Two of these hold the lower ends of the gas springs that lift an instrument's lid: 2,000 a year.

- Datum: the spring's middle plane is x = 0; the top of the instrument's steel floor, 1.5 mm thick, is z = 0.
- The spring's eye turns on a shoulder screw at z = 13.5. The screw's M5 thread points toward −x, and a 1 mm washer under its shoulder ends at x = −5. The thread has 8 mm left beyond the washer, and its nut takes 6.2 mm.
- The spring stands nearly upright and swings a few degrees.
- It pushes down with 70 N. If the open lid is forced further, it pulls up with 175 N.
- Free floor: 25 mm to either side of the spring.
- Dry, inside the housing.

The pull of 175 N decides the shape, because it tries to peel the anchor off the floor. A folded angle of 1.5 mm galvanised steel is enough, and needs no paint inside the housing. With the 6.2 mm nut it also stays within the thread's 8 mm.

The upright stands at x = −5, against the washer, with a 5.1 mm hole for the M5 thread. The foot turns toward the spring and lies under it. Its two M3 screws sit at x = 1, only 1 mm from the line of pull, so they are loaded almost straight. With the foot turned the other way, the pull would lever them out.

The spring's line is 5.75 mm from the middle of the upright. Beside the pin's hole, 30.9 mm of width remains: 175 x 5.75 / (30.9 x 1.5² / 6) = 87 MPa. That is why the anchor is 36 mm wide.

The pin's hole is drilled after bending, to hold its height above the floor.

The part in FreeCAD (millimetres):

```python
"""Strut anchor. Its foot lies under the strut, so that the screws take the pull nearly in line.

Here x = 0 is the upright's face away from the gas spring, whose middle plane is x = 6.5; z = 0 is the top of the floor.
"""

import math
import FreeCAD as App
import Part
from FreeCAD import Vector

SHEET = 1.5
PAN = 27  # underside of the instrument's steel floor, above the bench
FLOOR = PAN + SHEET
PIN_Z = 42
RIGHT, DOWN = Vector(1, 0, 0), Vector(0, 0, -1)


def strip(start, end, height, length):
    """Sheet that is bent into an upright and a foot, with an inner radius of one thickness."""
    bend = 2 * SHEET

    def point(x, z):
        return Vector(x, start, z)

    def line(a, b):
        return Part.LineSegment(a, b).toShape()

    def arc(a, b, radius):
        middle = bend - radius * math.sqrt(0.5)
        return Part.Arc(a, point(middle, middle), b).toShape()

    outer_top, outer_up, outer_foot, outer_end = point(0, height), point(0, bend), point(bend, 0), point(length, 0)
    inner_top, inner_up, inner_foot, inner_end = point(SHEET, height), point(SHEET, bend), point(bend, SHEET), point(length, SHEET)
    section = Part.Wire([
        line(outer_top, outer_up),
        arc(outer_up, outer_foot, 2 * SHEET),
        line(outer_foot, outer_end),
        line(outer_end, inner_end),
        line(inner_end, inner_foot),
        arc(inner_foot, inner_up, SHEET),
        line(inner_up, inner_top),
        line(inner_top, outer_top)])
    return Part.Face(section).extrude(Vector(0, end - start, 0))


def holes(points, way, d, depth=8):
    return [Part.makeCylinder(d / 2, depth, point, way) for point in points]


anchor = strip(-18, 18, PIN_Z - FLOOR + 9, 18)
anchor = anchor.cut(holes([Vector(7.5, y, SHEET) for y in (-11, 11)], DOWN, 3.4))
anchor = anchor.cut(holes([Vector(0, 0, PIN_Z - FLOOR)], RIGHT, 5.1))

result = anchor
Part.show(result)
```
